- One side of a 100 kg drone's landing gear: two legs and what stands on the ground.
- It lies in a plane that leans 10° inward at the top. Datum, in that plane: midway fore and aft, on the centre line where it touches the ground.
- Leg sockets: 28.2 mm bores, leaning 10.5° toward each other at the top. Mouths near height 470, bottoms at (±299, 516). They are separate pieces, slid onto the legs before they are screwed to the frame.
- A cross bolt, M5, square to the plane, goes through each leg at (±304, 488).
- A cross brace clamps each leg at (±349, 246), and needs 62 mm of straight length.
- Load: 490 N a leg, landing at 2 g.
- While the arms are folded, one side at a time, the centre of mass wanders up to 170 mm fore and aft.
- Ground: stubble, stones, mud.
- Yearly need: 800.

A single bent tube makes both legs and the ground contact without a joint. The sockets fix its diameter at 28 mm; I choose a 1.5 mm wall in 6063-T6.

The tube bends most at the knee below the brace, when a foot bears on its inner end: that lies about 149 mm fore and aft of the knee and 22 mm sideways, together 151 mm. If each leg bears its load alone, this gives 490 × 0.151 = 74 N m. With a section modulus of 785 mm³, the stress is 94 MPa, a little over half of yield.

Below the brace each leg turns inward at a knee, then runs into a foot. The feet touch from about 220 to 288 mm on each side of the middle, well outside the 170 mm that the centre of mass moves. Between them the tube rises 86 mm, so that it stands on two separate feet and straddles a stone or ridge.

All bends have the same 62 mm centre-line radius, so one former makes them. They stretch the tube's outside by 14 / 62 = 23%, and 6063-T6 cracks at roughly half of that. So the tube is bent over a mandrel in the soft T4 temper, and only then aged to T6. The bolt holes are drilled after bending, when the legs' true positions are known.

The model, in FreeCAD:

```python
"""Skid."""

import FreeCAD as App
import Part
from FreeCAD import Vector
from math import cos, radians, sin, tan

ARM_Z = 575
BEAM_H = 60
BEAM_BOTTOM = ARM_Z - BEAM_H / 2
SKID_D, SKID_WALL, SPLAY, RAKE = 28, 1.5, 10, 10.5
SKID_R = 62  # the tightest bend that this tube bears
KNEE, FOOT_X, HUMP = (371, 125), (335, 195), (105, 86)  # heights in the plane of the loop
LEG_END = 24
LEG_BOLT = 52
SIDES = (-1, 1)

Z = Vector(0, 0, 1)
LEG_WAY = Vector(-sin(radians(RAKE)), -cos(radians(RAKE)), 0)


def on_leg(z):
    """The point of the rear right leg at this height."""
    knee = Vector(-KNEE[0], KNEE[1], 0)
    y = (z - SKID_D / 2) / cos(radians(SPLAY))
    return knee + LEG_WAY * ((y - knee.y) / LEG_WAY.y)


LEG_TOP = on_leg(BEAM_BOTTOM)


def skid_points():
    """The corners of the loop's centre line, in its own plane."""
    end = LEG_TOP + LEG_WAY * LEG_END
    half = [(end.x, end.y), (-KNEE[0], KNEE[1]), (-FOOT_X[0], 0), (-FOOT_X[1], 0), (-HUMP[0], HUMP[1])]
    return [Vector(x, y, 0) for x, y in half + [(-x, y) for x, y in reversed(half)]]


def skid_holes():
    bolt = LEG_TOP + LEG_WAY * LEG_BOLT
    return [Part.makeCylinder(5.5 / 2, SKID_D, Vector(i * bolt.x, bolt.y, SKID_D / 2), -Z) for i in SIDES]


def rounded_path(points, radius):
    """A polyline with an arc of this radius at each inner corner."""
    edges = []
    start = points[0]
    for before, corner, after in zip(points, points[1:], points[2:]):
        back = (before - corner).normalize()
        ahead = (after - corner).normalize()
        half = back.getAngle(ahead) / 2
        setback = radius / tan(half)
        arc_start = corner + back * setback
        arc_mid = corner + (back + ahead).normalize() * (radius / sin(half) - radius)
        arc_end = corner + ahead * setback
        edges.append(Part.LineSegment(start, arc_start).toShape())
        edges.append(Part.Arc(arc_start, arc_mid, arc_end).toShape())
        start = arc_end
    edges.append(Part.LineSegment(start, points[-1]).toShape())
    return Part.Wire(edges)


def make_skid():
    points = skid_points()
    path = rounded_path(points, SKID_R)

    def sweep(radius):
        profile = Part.Wire(Part.Circle(points[0], points[1] - points[0], radius).toShape())
        return path.makePipeShell([profile], True, False)

    skid = sweep(SKID_D / 2).cut(sweep(SKID_D / 2 - SKID_WALL))
    for hole in skid_holes():
        skid = skid.cut(hole)
    return skid


result = make_skid()
Part.show(result)
```
